This is the live centre contact with which an RF match network plugs into a plasma chamber. The chamber's socket takes a 20 mm rod and pushes back with up to 100 N. Current is 22 A at 3.2 MHz plus 32 A at 40.68 MHz.

Take the rear panel's outer face as datum, outward positive. Inside, a 20 mm copper post ends at -0.3 mm, and an M6 bolt through it projects 11.7 mm from its end. Around the axis sits a PTFE insulator with a 16.3 mm bore, from 0 to 14 mm. It rests on the panel and is to take the plugging force, so that none reaches the copper strap behind the post. The joint between rod and post must clamp metal to metal, not through the PTFE.

A grounded sleeve, 60 mm inside, surrounds everything up to 30 mm; the rod must end within it. It is fitted last, from outside. 400 a year.

Turned from copper bar and silvered, the rod has two diameters, so that a shoulder can pass the plugging force to the insulator.

The neck is 16 mm across and 14.3 mm long. It goes through the insulator and butts on the post. Being 0.3 mm longer than the insulator, it lets the bolt clamp copper on copper, while the soft PTFE stays out of the joint. The 20 mm head then rests on the insulator with a ring of 105 mm²: 100 N gives about 1 MPa.

The head is the contact itself, 11.7 mm long, and ends 25.7 mm from the panel, 4.3 mm inside the sleeve's mouth. A 3 mm radius on its nose leads it into the socket.

An M6 thread, 14 mm deep, takes the bolt. Only the front can be reached once the sleeve is on, so a 6 mm hexagon socket, 5 mm deep, is broached there for tightening. Its drilled pilot goes 1.5 mm deeper, and 5.5 mm of copper stays between it and the thread.

The part in CadQuery (millimetres):

```python
"""Output rod. z = 0 is its end on the post, 0.3 mm inside the rear panel's outer face; +z points outward."""

import math

import cadquery as cq

PTFE_PLAY = 0.3
ROD_D, ROD_L, ROD_NOSE, ROD_TAP, NECK_D = 20, 26, 3, 14, 16
ROD_KEY, ROD_SOCKET, ROD_PILOT = 6, 5, 6.5  # hexagon socket by which it is tightened
HUB_L = 14
NECK_L = HUB_L + PTFE_PLAY

rod = (
    cq.Workplane("XY")
    .circle(NECK_D / 2)
    .extrude(NECK_L)
    .faces(">Z")
    .workplane()
    .circle(ROD_D / 2)
    .extrude(ROD_L - NECK_L)
    .faces(">Z")
    .edges()
    .fillet(ROD_NOSE)
)
rod = rod.faces("<Z").workplane().hole(6, ROD_TAP)
rod = rod.faces(">Z").workplane().hole(ROD_KEY + 0.1, ROD_PILOT)

socket = (
    cq.Workplane("XY", origin=(0, 0, ROD_L - ROD_SOCKET))
    .polygon(6, ROD_KEY / math.cos(math.pi / 6))
    .extrude(ROD_SOCKET)
)

result = rod.cut(socket)
```
